Design the cover sheet that closes the top of a benchtop dispenser and carries its tablet. The housing below is 471 x 575 mm with R43 corners, its upper edge an R705 arc about a cross axis 390 mm behind the front and 365 mm below the bench, and two 6 mm ribs of 5052 aluminium, centred 170 mm either side of the middle, support the cover from beneath and hold its hinge. The tablet's stand has a foot of 120 x 76 mm centred 125 mm behind the front, with four 3.5 mm tapping screws entering it from below, 96 mm apart across and 36 mm apart front to back (measured level) about the same centre, and with a lead passing down through its middle in a grommet for a 16 mm hole, and the user raises the cover by the tablet's holder with up to 20 N; surfaces are wiped with ethanol, and 200 covers are made a year.

The cover has to match an arched housing and stay stiff between two ribs. I chose 4 mm 5052 sheet, which rolls well and welds to ribs of the same alloy. Its underside has one radius, R706, so it is rolled in one setting and leaves a seam of at least 1 mm above the housing.

The thickness comes from the pull on the stand. Take only the 76 mm strip under the foot, spanning 334 mm between the ribs: 20 N x 334³ / (48 x 70,000 x 405) = 0.55 mm of bending. In 2 mm sheet it would be eight times that, over 4 mm, and the tablet would rock.

Four 4.5 mm holes let the stand be screwed on from below, so no heads show. The 16 mm hole between them takes the lead's grommet. The outline's edges are rounded to R0.5, since hands touch them and powder thins on a sharp edge.

The model, in FreeCAD:

```python
"""Lid."""

import FreeCAD as App
import Part
from FreeCAD import Vector
from math import cos, radians, sin, sqrt

WIDTH = 471
DEPTH = 575
CORNER = 43
ARCH_R, ARCH_Y, ARCH_Z = 710, 390, -365  # the lid's top face and its axis
LID_T = 4
EDGE_R = 0.5
STAND_Y = 125
LID_WAY_D = 16


def hole(x, y, radius):
    rise = sqrt(ARCH_R**2 - (y - ARCH_Y)**2)
    normal = Vector(0, y - ARCH_Y, rise) / ARCH_R
    top = Vector(x, y, ARCH_Z + rise)
    return Part.makeCylinder(radius, 3 * LID_T, top - normal * (2 * LID_T), normal)


FOOT_SCREWS = [(x, STAND_Y + y) for x in (-48, 48) for y in (-18, 18)]


def arch(radius):
    cylinder = Part.makeCylinder(radius, 2 * WIDTH)
    # the seam points down, away from the lid
    cylinder.Placement = App.Placement(Vector(-WIDTH, ARCH_Y, ARCH_Z), App.Rotation(Vector(0, 1, 0), 90))
    return cylinder


def project(x, y, height):
    """The underside's point at x, y, moved square to the arch to a height above its axis."""
    rise = sqrt((ARCH_R - LID_T)**2 - (y - ARCH_Y)**2)
    return Vector(x, ARCH_Y + (y - ARCH_Y) * height / rise, ARCH_Z + height)


def outline(height):
    """The plan's edges at a height above the arch's axis: each corner, then the straight after it."""
    x, low, high = WIDTH / 2 - CORNER, CORNER, DEPTH - CORNER
    corners = []
    for start, cx, cy in ((0, x, high), (90, -x, high), (180, -x, low), (270, x, low)):
        angles = [radians(start + 3 * i) for i in range(31)]
        points = [project(cx + CORNER * cos(a), cy + CORNER * sin(a), height) for a in angles]
        corners.append((angles, points))

    edges = []
    for i, (angles, points) in enumerate(corners):
        curve = Part.BSplineCurve()
        curve.interpolate(Points=points, Parameters=angles)
        edges.append(curve.toShape())
        edges.append(Part.makeLine(points[-1], corners[(i + 1) % 4][1][0]))
    return edges


def plan():
    """A prism through the lid, with walls square to the arch."""
    bottom, top = outline(500), outline(ARCH_R + 10)
    faces = [Part.Face(Part.Wire(bottom)), Part.Face(Part.Wire(top))]
    for low, high in zip(bottom[::2], top[::2]):
        faces.append(Part.makeRuledSurface(low, high))
    for low, high in zip(bottom[1::2], top[1::2]):
        a, b = [vertex.Point for vertex in low.Vertexes]
        d, c = [vertex.Point for vertex in high.Vertexes]
        faces.append(Part.Face(Part.makePolygon([a, b, c, d, a])))

    skin = Part.makeCompound(faces)
    skin.sewShape()
    prism = Part.makeSolid(skin.Shells[0])
    if prism.Volume < 0:
        prism.reverse()
    return prism


def cut_lid():
    lid = plan().common(arch(ARCH_R)).cut(arch(ARCH_R - LID_T))
    for x, y in FOOT_SCREWS:
        lid = lid.cut(hole(x, y, 2.25))
    lid = lid.cut(hole(0, STAND_Y, LID_WAY_D / 2))  # for the tablet's cable
    return lid.Solids[0]


lid = cut_lid()
faces = sorted(lid.Faces, key=lambda face: face.Area)[-2:]
result = lid.makeFillet(EDGE_R, [edge for face in faces for edge in face.OuterWire.Edges])
Part.show(result)
```
